Three switch levers on one axle must move together under one finger. Design the bar that joins them. Radii are from the axle.

- The levers are 10.4 mm wide at 17.5 mm pitch, 3.4 mm thick at their +X side, and end at radius 10.7 mm. Mould draft, 0.6° on each face, thins them to 3.2 mm at the other side.
- Both faces of each lever have a notch 0.45 mm deep, from radius 6.7 to 7.9 mm.
- Fixed cheeks of 6.3 mm radius stand between and beside the levers; the bar swings 80° over them.
- The breaker is 52.5 mm wide, and the bar stays within that.
- A finger pushes with up to 40 N, across the levers, and needs grip.
- It goes on last, by a push toward the axle, and stays on in use.
- Indoor electrical equipment, so it must resist flame. 500,000 a year.

The levers already have notches, so the bar can snap on. I mould it in unfilled flame-retardant PA6, which bends further than a glass-filled grade before it cracks.

It is 48.4 mm long and 6.5 mm wide, and starts at radius 7 mm, 0.7 mm clear of the cheeks. Pockets 3.5 mm wide fit over all three levers, so each takes its share of the push. Hooks grip only the two outer levers, a pair on each. Their crests stand 0.3 mm inside the levers' full thickness, but draft has taken 0.07 to 0.08 mm off each lever face there, so they reach about 0.22 mm into the notches.

The side walls are 1.5 mm thick, too stiff to spring over so short a height. Around the hooks I thin them to 0.75 mm and cut slits on both sides. Small windows above the hooks let the mould reach down and form their holding faces without slides. Five shallow grooves along the top give grip.

CAD program (CadQuery, mm):

```python
"""Handle bar."""

from math import copysign
import cadquery as cq

PITCH = 17.5
DRAFT = 0.6
LEVER_T, LEVER_R, NECK_R = 3.4, 10.7, 7.9
BAR_L, BAR_W, BAR_IN, BAR_OUT, BAR_HOOKS = 48.4, 6.5, 7, 12.2, (-20, 16.2)
BARB, BARB_W, RELIEF_TOP = 0.3, 2.2, BAR_OUT - 1
BAR_RELIEFS = [(x - 2.4, x + 5, -2.5, 2.5) for x in BAR_HOOKS]  # the walls are thin here, and spring with the hooks


def drafted(z, amount, *spans):
    """Extrudes rectangles, each (x0, x1, y0, y1), from level z with the mould's draft."""
    side = copysign(1, amount)
    sketch = cq.Workplane(cq.Plane((0, 0, z), (1, 0, 0), (0, 0, side)))
    for x0, x1, y0, y1 in spans:
        sketch = sketch.moveTo((x0 + x1) / 2, side * (y0 + y1) / 2).rect(x1 - x0, y1 - y0)
    return sketch.extrude(abs(amount), taper=DRAFT)


part = drafted(BAR_IN, BAR_OUT - BAR_IN, (-BAR_L / 2, BAR_L / 2, -BAR_W / 2, BAR_W / 2))
part = part.edges("|X").edges(">Z").fillet(1.2)

half = LEVER_T / 2 + 0.05
part = part.cut(  # a pocket for each lever
    drafted(
        BAR_IN,
        LEVER_R + 0.05 - BAR_IN,
        (-22.9, -6.6, -half, half),
        (-5.3, 5.3, -half, half),
        (6.6, BAR_L, -half, half),
    )
)
part = part.cut(drafted(BAR_IN, RELIEF_TOP - BAR_IN, *BAR_RELIEFS))

crest = LEVER_T / 2 - BARB
for x in BAR_HOOKS:
    hook = (  # hooks
        cq.Workplane("YZ", origin=(x, 0, 0))
        .polyline([(crest + 0.5, BAR_IN), (2.7, BAR_IN), (2.7, NECK_R), (crest, NECK_R), (crest, NECK_R - 0.2)])
        .close()
        .extrude(BARB_W / 2, both=True)
    )
    part = part.union(hook).union(hook.mirror("XZ"))

for x in BAR_HOOKS:
    slits = cq.Workplane("XY", origin=(x, 0, BAR_IN)).pushPoints([(-1.7, 0), (1.7, 0)]).box(1, BAR_W + 1, 4)
    part = part.cut(slits)  # slits free the hooks
    part = part.cut(cq.Workplane("XY", origin=(x, 0, BAR_IN)).box(3, BAR_W + 1, 0.2))
    part = part.cut(  # windows over the hooks
        drafted(BAR_OUT, NECK_R - BAR_OUT, (x - 1.3, x + 1.3, 0.7, 2.5), (x - 1.3, x + 1.3, -2.5, -0.7))
    )

part = part.cut(drafted(BAR_OUT, -1.6, (19, BAR_L, 0.7, 1.7), (19, BAR_L, -1.7, -0.7)))  # end slots

grip = cq.Workplane("XY", origin=(0, 0, BAR_OUT)).rarray(1, 0.8, 1, 5).rect(PITCH, 0.4).extrude(-0.25)  # grip
result = part.cut(grip)
```
